At the right end of a robot's computer bay, a removable wall is needed through which two sockets stay reachable; one is made a year. It stands on the bay's floor against a tower wall 3 mm thick, which has slots of 10.2 x 2.2 mm centred 10 and 46 mm above that floor. Measured from the tower wall's face and the floor, the network socket fills 4.6 to 18.1 mm in depth and 38.5 to 54.5 mm in height. The USB socket fills 4.6 to 20.1 mm and 17.25 to 30.75 mm, and sticks out past the wall. The computer's board is 56 mm high. Its screws take the push of the plugs, and the wall must leave the bay with the board.

The USB socket passes through the wall, so the wall is slipped over both sockets before the computer goes in and then travels with it. Two tabs, 10 mm wide and 3 mm long, enter the tower wall's slots without glue.

The wall is 2 mm plywood to suit those slots, cut by laser because the openings must follow the sockets closely. They measure 14 x 16.5 mm for the network and 16 x 14 mm for USB, which leaves 0.25 mm on every side.

The outline is 23 mm deep and 56 mm high. In front of the USB opening 2.65 mm of wood remains, and above the network opening only 1.25 mm. That top strip is the weak spot. The plugs do not load it, but it can break in handling, so the wall is pushed in by its lower half.

The model, in FreeCAD:

```python
"""Bay right end."""

import FreeCAD as App
import Part
from FreeCAD import Vector

SIDES = (-1, 1)  # lower, upper tab
THIN_PLY = 2
PLY = 3
TAB_PLAY = 0.2
PCB_T = 1.6
PI_Z = 160.5
PI_SPACER = 3
PI_ETHERNET = (18, 16, 13.5)
PI_USB = (-4.5, 13.5, 15.5)
BAY_DEEP = 23
BAY_H = 56
BAY_Z = 130
BAY_TAB = 10
BAY_TAB_PITCH = 36


def slots(plate, length, width, points):
    """Slots for tabs of that size in the plate."""
    length += TAB_PLAY
    width += TAB_PLAY
    for x, y in points:
        corner = Vector(x - length / 2, y - width / 2, -1)
        plate = plate.cut(Part.makeBox(length, width, THIN_PLY + 2, corner))
    return plate


def bay_end():
    plate = Part.makeBox(BAY_DEEP, BAY_H, THIN_PLY)
    tabs = []
    for k in SIDES:
        y = (BAY_H + k * BAY_TAB_PITCH) / 2
        tabs.append(Part.makeBox(2 * PLY, BAY_TAB, THIN_PLY, Vector(-PLY, y - BAY_TAB / 2, 0)))
    return plate.multiFuse(tabs).removeSplitter()


end = bay_end()
for middle, wide, high in (PI_ETHERNET, PI_USB):
    end = slots(end, high + 0.3, wide + 0.3, [(PI_SPACER + PCB_T + high / 2, PI_Z + middle - BAY_Z - THIN_PLY)])

result = end
Part.show(result)
```
